A small motorised camera stands loose on a desk, and this part is what it stands on. Everything is placed from the vertical pan axis: a 21 mm servo horn lies on top, with two 1.6 mm pilot holes 7 mm either side of the axis, and its central screw, with a 4.5 mm flange, must go in from below. Four stick-on rubber feet, 8 mm across and 2.2 mm high, go underneath. The whole product weighs 70 g; 27 g of that is the camera, whose centre of mass stays within 65 mm of the axis and which faces only the front half circle, up to 90 degrees either way. The servo can twist the horn with 0.15 N m. The product must fit a 100 x 100 mm carton, and 3,000 are needed a year.

The product must not tip, so I start with the feet. With all 27 g of camera at 65 mm, the product's centre of mass lies 27 x 65 / 70 = 25 mm from the axis. Feet at 36 mm in front, 23.5 mm behind and 37.4 mm to each side, slightly forward, put the tipping line 28 mm out when the camera faces sideways.

The outline follows the feet: half a disc of 42.8 mm radius in front and half of 28.7 mm behind, where the camera never looks. That is 85.6 mm wide and fits the carton.

It is a flat piece, so it is laser-cut from 1.5 mm acrylic with no tooling. Two 2.4 mm holes let screws through into the horn; at 0.15 N m each takes about 11 N. The 5.5 mm centre hole passes the flanged screw. Four 1.1 mm holes show where to stick the feet.

The part in CadQuery (millimetres):

```python
"""Base."""

import math
import cadquery as cq

BASE_FRONT_R, BASE_REAR_R, BASE_T = 42.8, 28.7, 1.5
BASE_CORNER_R = 0.5
BASE_CENTRE_HOLE = 5.5  # lets the horn screw through
BASE_SCREW_HOLE = 2.4
FOOT_SIDE_R, FOOT_SIDE_ANGLE = 38.2, 78
FOOT_FRONT_R, FOOT_REAR_R = 36.0, 23.5
FOOT_MARK_D = 1.1  # locating holes for the feet
DISC_SCREW_R = 7.0
FEET = [(FOOT_FRONT_R, 0), (-FOOT_REAR_R, 0)] + [
    (FOOT_SIDE_R * math.cos(math.radians(FOOT_SIDE_ANGLE)), side * FOOT_SIDE_R * math.sin(math.radians(FOOT_SIDE_ANGLE))) for side in (-1, 1)]

base = (
    cq.Workplane("XY")
    .moveTo(0, -BASE_FRONT_R)
    .threePointArc((BASE_FRONT_R, 0), (0, BASE_FRONT_R))
    .close()
    .extrude(BASE_T)
    .edges("|Z")
    .fillet(BASE_CORNER_R)
    .union(cq.Workplane("XY").circle(BASE_REAR_R).extrude(BASE_T))
)
base = (
    base.faces(">Z")
    .workplane(origin=(0, 0, 0))
    .tag("top")
    .hole(BASE_CENTRE_HOLE)
    .workplaneFromTagged("top")
    .pushPoints([(DISC_SCREW_R, 0), (-DISC_SCREW_R, 0)])
    .hole(BASE_SCREW_HOLE)
    .workplaneFromTagged("top")
    .pushPoints(FEET)
    .hole(FOOT_MARK_D)
)

result = base
```
